An alternator's laminated core needs an electrical barrier before its teeth are wound. Datum: core axis and mid-height, tooth 1 at 0°.

- Core: 13 mm high; a twelve-flat ring, flats 46 mm from the axis; necks 8.5 mm wide; shoes 22.6 mm wide, from 64.8 mm out to a 67.2 mm radius.
- Steel stays bare inside a 90 mm diameter on both sides, and on the pole faces, which run inside a rotor.
- Each neck takes 40 enamelled wires of 1.35 mm, wound tight between ring and shoe. The wire must not crack at corners.
- A winding needle needs 9 mm of open slot between shoes.
- In the slots at ±15°, 6 mm lead sleeves centred 51.2 mm from the axis are pressed inward against this part.
- At least 0.8 mm between wire and steel, for 10 MΩ at 500 V.
- 150 °C in oil; 20,000 a year.

A barrier without seams is safest, so the plastic is injection moulded round the finished core. PPS with 40% glass stands 150 °C oil and flows into thin walls.

The side walls start at over 0.9 mm at the parting line, level with one face of the core. With 0.6° of draft they still measure 0.8 mm at the far side. Above and below the necks the wall is 1.4 mm. That allows a 1.5 mm corner radius for the wire and keeps 0.8 mm over the steel corner; a 0.8 mm wall there would leave only about 0.5 mm.

A twelve-sided rim and a frame behind each shoe hold the coil between them, with a crown at each end of the tooth. The rim's corners back the lead sleeves. The frames' rear edges are rounded by 0.8 mm, which leaves about 9.7 mm for the needle.

The plastic ends at 90.6 mm diameter round the seat and 0.8 mm behind the pole faces.

CAD program (CadQuery, mm):

```python
"""Insulator."""

import math
import cadquery as cq

SIDES = (-1, 1)
POLES = 12
POLE_PITCH = 360 / POLES
SHEET, SHEETS = 0.5, 26
STACK = SHEET * SHEETS
BORE_R = 70.5 / 2
RING_R, NECK_W = 46, 8.5  # the ring has a flat at each tooth
SHOE_W, SHOE_BACK, PUNCH_R = 22.6, 64.8, 0.4
INTERLOCK_R, INTERLOCK_L, INTERLOCK_W = 61, 4, 1  # in each neck, a tab of every sheet is pressed into the next
WALL, SIDE_WALL, DRAFT = 0.8, 0.95, 0.6
PARTING, SKIN_TOP = -STACK / 2, STACK / 2 + WALL
RIM_R, FRAME_BACK = RING_R + SIDE_WALL, SHOE_BACK - SIDE_WALL  # a coil lies between them
CLAMP_R, FRAME_R = 45.3, 66.4  # the steel is bare inside the one, for a crankcase seat of 90, and outside the other
CROWN_W, CROWN_H, BEVEL = 9.6, 1.2, 4.6
NECK_WALL, NECK_CORNER = 1.4, 1.5  # under the coil
EYE_W = NECK_W + 2 * SIDE_WALL
EYE_H = STACK + 2 * NECK_WALL


def ring_outline(flat_r):
    """A polygon with a flat at each tooth."""
    return cq.Sketch().regularPolygon(flat_r / math.cos(math.pi / POLES), POLES, POLE_PITCH / 2)


def make_core():
    interlocks = (
        cq.Workplane(origin=(0, 0, STACK / 2))
        .polarArray(INTERLOCK_R, 0, 360, POLES)
        .rect(INTERLOCK_L, INTERLOCK_W)
        .extrude(-SHEET)
    )
    return (
        cq.Workplane(origin=(0, 0, -STACK / 2))
        .placeSketch(ring_outline(RING_R))
        .extrude(STACK)
        .polarArray((BORE_R + SHOE_BACK) / 2, 0, 360, POLES)
        .rect(SHOE_BACK - BORE_R, NECK_W)
        .extrude(STACK)
        .polarArray(SHOE_BACK + NECK_W / 2, 0, 360, POLES)
        .rect(NECK_W, SHOE_W)
        .extrude(STACK)
        .edges("|Z")
        .fillet(PUNCH_R)
        .cut(interlocks)
    )


def drafted(outline):
    """An outline on a mould's parting plane, drawn up and down with draft."""
    parting = cq.Workplane(origin=(0, 0, PARTING))
    upper = parting.placeSketch(outline).extrude(SKIN_TOP - PARTING, taper=DRAFT)
    lower = parting.placeSketch(outline).extrude(-SKIN_TOP - PARTING, taper=DRAFT)
    return upper.union(lower)


def drafted_side(widest, top=SKIN_TOP):
    """A side of the insulator's skin in section: bottom, parting line, top."""
    return [(widest - math.tan(math.radians(DRAFT)) * abs(z - PARTING), z) for z in (-top, PARTING, top)]


def insulated_neck():
    """The section that a coil is wound on, rounded so that the wire bends gently."""
    bottom, _, top = drafted_side(EYE_W / 2, EYE_H / 2)
    return (
        cq.Workplane("YZ", origin=(RIM_R - WALL / 2, 0, 0))
        .polyline([bottom, top] + [(-y, z) for y, z in (top, bottom)])
        .close()
        .extrude(FRAME_BACK - RIM_R + WALL)
        .edges("|X")
        .fillet(NECK_CORNER)
    )


def crown(x):
    return (
        cq.Workplane("YZ", origin=(x, 0, 0))
        .moveTo(-CROWN_W / 2, -SKIN_TOP)
        .threePointArc((0, -SKIN_TOP - CROWN_H), (CROWN_W / 2, -SKIN_TOP))
        .lineTo(CROWN_W / 2, SKIN_TOP)
        .threePointArc((0, SKIN_TOP + CROWN_H), (-CROWN_W / 2, SKIN_TOP))
        .close()
        .extrude(BEVEL)
    )


def tooth_cover():
    """The skin round a neck, the frame behind and round its shoe, and a crown at each end of the coil."""
    frame = (
        cq.Sketch()
        .push([(FRAME_BACK + NECK_W / 2, 0)])
        .rect(NECK_W, SHOE_W + 2 * SIDE_WALL)
        .reset()
        .vertices("<X")
        .fillet(WALL)
        .reset()
    )
    return (
        insulated_neck()
        .union(crown(RIM_R - BEVEL))
        .union(crown(FRAME_BACK))
        .union(drafted(frame))
    )


cover = tooth_cover()
insulator = drafted(ring_outline(RIM_R))
for pole in range(POLES):
    insulator = insulator.union(cover.rotate((0, 0, 0), (0, 0, 1), pole * POLE_PITCH))

# bares the clamping ring and the pole faces, and bevels the ends of the crowns
envelope = (
    cq.Workplane("XZ")
    .polyline(drafted_side(FRAME_R) + [
        (FRAME_R - BEVEL, STACK), (CLAMP_R + BEVEL, STACK), (CLAMP_R, SKIN_TOP),
        (CLAMP_R, -SKIN_TOP), (CLAMP_R + BEVEL, -STACK), (FRAME_R - BEVEL, -STACK),
    ])
    .close()
    .revolve(360, (0, 0, 0), (0, 1, 0))
)

result = insulator.intersect(envelope).cut(make_core())
```
